- Carries torque between a steel shaft and a plastic part that is moulded round this hub. One robot has four: two in gears, two in cleaning discs.
- That makes 200,000 a year, all alike.
- Torque: 1.05 N m in use, 2 N m in a jam, both ways.
- Shaft seat: 6.97 mm across, two flats 5.5 mm apart. At the disc it is 8.4 mm long, from a 7.97 mm shoulder to the shaft's end. There an M3 screw with a 9 mm washer must clamp the hub against the shoulder.
- At the gear the seat is 8.95 mm long between two stops.
- Plastic round it: ABS or nylon, in a boss 18.5 mm across and 8 mm long.
- Wet cloths and detergent at the disc end.

In a jam the shaft's flats press with about 78 MPa over the 8.4 mm seat. ABS or nylon would crush, so the bore must be metal, and the wet end asks for stainless. At 200,000 a year, pressing and sintering gives the flatted bore and the outside with no cutting.

Outside, a hexagon 13.5 mm across flats and 5 mm long spreads the load. Counting only the straight part of its sides, 2 N m presses the plastic with about 22 MPa. Its corners are rounded by 1.5 mm so that they don't split the boss.

Round collars of 10.2 mm at both ends give the mould something to seal on. The plastic closes over both end faces of the hexagon, which holds it endwise. The hub is 8.7 mm long: 0.3 more than the disc's seat, so the washer clamps the hub and not the shaft, and 0.25 less than the gear's. Play on the flats is 0.06 mm.

The model, in OpenSCAD:

```openscad
// Drive hub. Moulded into wheel and disc.

$fn = 96;

SEAT_D = 6.97;
SHAFT_FLATS = 5.5;
// sintered hub in wheel and disc
HUB_D = 10.2;
HUB_L = 8.7;
HUB_HEX = 13.5;
HUB_BAND = 5;
HUB_PLAY = 0.06;

// Rounds the outer corners of a profile.
module rounded(r) {
    offset(r = r) offset(delta = -r) children();
}

// A parallel pin or hole.
module pin(d, z0, z1) {
    translate([0, 0, z0]) cylinder(d = d, h = z1 - z0);
}

module two_flats(d, across) {
    intersection() {
        circle(d = d);
        square([d + 1, across], center = true);
    }
}

module hub() {
    difference() {
        union() {
            linear_extrude(HUB_BAND, center = true)
                rounded(1.5) circle(r = HUB_HEX / 2 / cos(30), $fn = 6);
            pin(HUB_D, -HUB_L / 2, HUB_L / 2);
        }
        linear_extrude(2 * HUB_L, center = true)
            rounded(0.25) two_flats(SEAT_D + HUB_PLAY, SHAFT_FLATS + HUB_PLAY);
    }
}

hub();
```
